The last shell of a small servo closes its greased gear train and guides the output shaft. Measure heights from its seam with the shell below, and x from the shaft axis toward the flat side. The body spans x = -10 to 20, y = ±10, and ends at 10.3.

A bronze bush, 7 mm outside and 7 long, must sit on the axis with its top at 13.3. The arm tilts it with up to 0.4 N m. A 1.2 mm steel gear pin at x = 7.2 ends at 9.6 and pushes sideways with 60 N; the gear on it ends at 7.8.

The output gear's face is at 7.7. It carries a lug 20 degrees wide, from 3.65 to 6.2 mm radius, up to 8.9, pointing to -x at mid travel. Work needs 93 degrees each way; stop it soon after, against 0.43 N m.

Four 1.4 mm screws arrive at x = -5.8 and 17.9, y = ±5.85, and reach 3.6 mm in. Lips on the shell below, 1 mm high, locate the cover: they fit its mouth, x = -6.6 to 18.8 and y = ±6.6, with 0.05 mm play. Yearly need: 80,000.

Three small contacts decide the material. The pin bears on about 1.4 mm of its seat: 60 / (1.2 x 1.4) = 36 MPa. The lug meets the stop with 0.43 / 0.0049 = 88 N on 2.5 mm², 35 MPa. The bush tilts in 3.9 mm of seat: 6 x 400 / (7 x 3.9²) = 23 MPa. ABS yields at little more than the first two, so I mould the cover in nylon with 30% glass, which also stands grease.

The bush is pressed 0.04 mm tight into a 10.2 mm collar that rises 3 mm above the body. The pin's seat is a 3.8 mm boss under the roof.

The stop is a 130 degree sector beside that boss. With the 20 degree lug it leaves 210 degrees, or 105 each way.

The screws cut their own threads in 1.2 mm pilots, 4.5 deep, with a lead-in at each mouth. The gate lies beside the pin, so the melt is still hot where it joins behind the pin's core. A colder weld line crosses the collar on the far side of the bush. The press stretches it by 0.04 / 7 = 0.6%, where this nylon breaks at about 3%, and at a weld line at roughly half that.

The part in CadQuery (millimetres):

```python
"""Servo gear cover. The gear cover, of glass-filled nylon: the collar that holds the output's bush, the loaded seat of the gear pin, and the stop of the output gear.
The seam with the shell below lies at z = 3.7, so take 3.7 off each z for heights from the seam."""

import math
import cadquery as cq

PITCH = 10
CUBE = 2 * PITCH
EDGE = 0.5                      # radius on all outer edges
DRAFT = 0.55
LEAD_IN = 0.3
BODY_X, BODY_Z = (-PITCH, CUBE), (-16, 14)
GEAR_SEAM = 3.7
SHELL, RECESS, CASE_RIB, CORNER_WEB = 1.2, 2.3, 1.2, 0.8
RIM, RIM_NOTCH = 1.1, 4.7
ROOM_X, ROOM_Y = (-6.6, 18.8), 6.6
CASE_SCREWS = [(x, y) for x in (-5.8, 17.9) for y in (-5.85, 5.85)]
COLUMN = 3.5
SMALL_CLEAR = 1.6
PILOT_DEEP = 4.5
COVER_PILOT = 1.2                                       # for tapping screws 1.4 in glass-filled nylon
RUN, CLOSE_RUN, END_PLAY = 0.2, 0.15, 0.1               # play in a large and a small moulded bearing, and between gears
COLLAR = 10.2
COLLAR_LONG = 3
MARK_WIDE, MARK_DEEP = (1, 1.5), 0.4                    # grooves along the collar, and along the hub of the driven block above it
BUSH = (5, 7, 7)
BUSH_PRESS = 0.04
LEAD = 2.2
PIN_D = 1.2
PIN_LONG = 11
PIN_Z = 2.3
PIN_BOSS = 3.8
STAGES = [(0.2, 9, 45), (0.2, 11, 61), (0.3, 9, 39), (0.3, 9, 39)]
PIN_X = round(STAGES[3][0] * (STAGES[3][1] + STAGES[3][2]) / 2, 1)
GEAR_Z = (3.9, 5.2, 6.7)
GEAR_LONG = (2.7, 3.4, 4.8)
LUG_R, LUG_ANGLE, TRAVEL = 6.2, 20, 210                 # stop lug on the output gear


def at_height(z):
    return cq.Workplane("XY", origin=(0, 0, z))


def funnel(x, y, d, z, deep):
    """Lead-in of 45 degrees on a bore of diameter d whose mouth lies at z; it reaches to z + deep."""
    return cq.Solid.makeCone(d / 2 + abs(deep), d / 2, abs(deep), cq.Vector(x, y, z), cq.Vector(0, 0, math.copysign(1, deep)))


ROOF_Z = BODY_Z[1] - SHELL
COLLAR_TOP = BODY_Z[1] + COLLAR_LONG
CUP = BUSH[1] + 2 * CLOSE_RUN       # the bush reaches into a cup in the output gear


def servo_recesses():
    """The recesses between the rim and the crossing ribs, on three sides."""
    inner, tip = PITCH - RECESS, PITCH - CORNER_WEB
    high = ROOF_Z - GEAR_SEAM
    sides = (
        at_height(GEAR_SEAM)
        .polyline([(CUBE - RIM, inner), (CUBE - RIM, PITCH), (-tip, PITCH), (RECESS - tip, inner)])
        .close()
        .extrude(high)
        .mirror("XZ", union=True)
        .cut(at_height(GEAR_SEAM).pushPoints([(0, 0), (PITCH, 0)]).rect(CASE_RIB, 2 * CUBE).extrude(high))
    )
    end = (
        at_height(GEAR_SEAM)
        .polyline([(-PITCH, -tip), (-inner, RECESS - tip), (-inner, tip - RECESS), (-PITCH, tip)])
        .close()
        .extrude(high)
        .cut(at_height(GEAR_SEAM).rect(2 * CUBE, CASE_RIB).extrude(high))
    )
    return sides, end


def servo_room():
    high = ROOF_Z - GEAR_SEAM
    room = (
        at_height(GEAR_SEAM)
        .center(sum(ROOM_X) / 2, 0)
        .rect(ROOM_X[1] - ROOM_X[0], 2 * ROOM_Y)
        .extrude(high, taper=DRAFT)
    )
    columns = at_height(GEAR_SEAM).pushPoints(CASE_SCREWS).circle(COLUMN / 2).extrude(high, taper=-DRAFT)
    return room.cut(columns)


def sector(r0, r1, angle, z0, z1):
    """Part of a ring, that many degrees wide about the x axis."""
    half = math.radians(angle / 2)
    c, s = math.cos(half), math.sin(half)
    return (
        at_height(z0)
        .moveTo(r0 * c, -r0 * s)
        .lineTo(r1 * c, -r1 * s)
        .threePointArc((r1, 0), (r1 * c, r1 * s))
        .lineTo(r0 * c, r0 * s)
        .threePointArc((r0, 0), (r0 * c, -r0 * s))
        .close()
        .extrude(z1 - z0)
    )


top, seat = GEAR_Z[2] + GEAR_LONG[2] + END_PLAY, BUSH[1] - BUSH_PRESS

cover = (
    at_height(GEAR_SEAM)
    .center(sum(BODY_X) / 2, 0)
    .box(BODY_X[1] - BODY_X[0], 2 * PITCH, BODY_Z[1] - GEAR_SEAM, centered=(True, True, False))
    .edges("|Z or >Z")
    .fillet(EDGE)
)
for recess in servo_recesses():
    cover = cover.cut(recess)
cover = cover.cut(servo_room())

collar = (
    at_height(BODY_Z[1])
    .circle(COLLAR / 2)
    .extrude(COLLAR_LONG)
    .cut(
        at_height(BODY_Z[1])
        .pushPoints([(0, -COLLAR / 2), (0, COLLAR / 2)])
        .rect(MARK_WIDE[0], 2 * MARK_DEEP)
        .extrude(COLLAR_LONG)
    )
)
cover = (
    cover.union(collar)
    .union(sector(CUP / 2, LUG_R + RUN, 360 - TRAVEL - LUG_ANGLE, top, ROOF_Z))
    .cut(at_height(ROOF_Z).circle(seat / 2).extrude(COLLAR_TOP - ROOF_Z))
    .cut(funnel(0, 0, seat, COLLAR_TOP, -LEAD_IN))
)

pin_hole = PIN_D + 0.02
cover = (
    cover.union(at_height(top).center(PIN_X, 0).circle(PIN_BOSS / 2).extrude(ROOF_Z - top))
    .cut(at_height(top).center(PIN_X, 0).circle(pin_hole / 2).extrude(PIN_Z + PIN_LONG + END_PLAY - top))
    .cut(funnel(PIN_X, 0, pin_hole, top, LEAD_IN))
)

cover = cover.cut(
    at_height(GEAR_SEAM).pushPoints(CASE_SCREWS).circle(COVER_PILOT / 2).extrude(PILOT_DEEP, taper=DRAFT)
)
for x, y in CASE_SCREWS:
    cover = cover.cut(funnel(x, y, SMALL_CLEAR - 2 * LEAD_IN, GEAR_SEAM, LEAD_IN))

# a lead can be laid in these notches
cover = cover.cut(
    at_height(GEAR_SEAM)
    .pushPoints([(-PITCH, -PITCH), (-PITCH, PITCH)])
    .rect(LEAD * 2, LEAD * 2)
    .extrude(RIM_NOTCH)
)

result = cover
```
